Each of the two legs of a circuit breaker's handle lever turns through 28° on a stud of its own, held in a 3.05 mm hole in a side plate 1.5 mm thick; the plates are 30.4 mm apart inside, and the legs are 1.5 mm thick, 30 mm apart over their outer faces and bored 4.1 mm. Between the legs a knee pin 24.6 mm long sweeps past only 1.3 mm from the studs' axis, so a stud must end at least 12.5 mm from the middle, and outside each plate there is 1.1 mm. Two springs stretched 6 mm at 21.5 N/mm press the lever onto the pair with 2 x 6 x 21.5 = 260 N, or 130 N a stud, and the yearly need is 200,000.

A single pin right across would be simpler, but the knee pin passes 1.3 mm from the axis and would hit it. So each plate gets a short stud, cold headed from 16MnCr5 and riveted in.

The shoulder is 4 mm in diameter and 2 mm long. The lever's leg takes up the space from 0.2 to 1.7 mm from the plate, and with the lever pushed fully to the other side it reaches 1.9 mm, so it always bears over its whole thickness. The stud then ends 13.2 mm from the middle, 0.9 mm clear of the knee pin. It needs no inner head, because the two plates keep the lever from sliding off.

A 3 mm tail goes through the plate to a head 4.5 mm across and 0.6 mm high, which fits the room outside. The load acts 0.95 mm from the plate: 130 x 0.95 / 2.65 = 47 MPa in the tail.

The part in build123d (millimetres):

```python
"""Lever stud."""

from build123d import *

SHEET = 1.5
PLATE = 2
PIN_D = 3
SHOULDER_D = 4
HEAD_D = 4.5
HEAD_H = 0.6
UP = (Align.CENTER, Align.CENTER, Align.MIN)
riveted = True
d = SHOULDER_D
length = PLATE
ends = (1,)
riveted = riveted

with BuildPart() as rivet:
    Cylinder(d / 2, length)
    for end in ends:
        with Locations(Location((0, 0, end * length / 2), (90 - 90 * end, 0, 0))):
            Cylinder(PIN_D / 2, SHEET + (0 if riveted else HEAD_H * (HEAD_D / PIN_D) ** 2), align=UP)
            if riveted:
                with Locations((0, 0, SHEET)):
                    Cylinder(HEAD_D / 2, HEAD_H, align=UP)

result = rivet.part
```
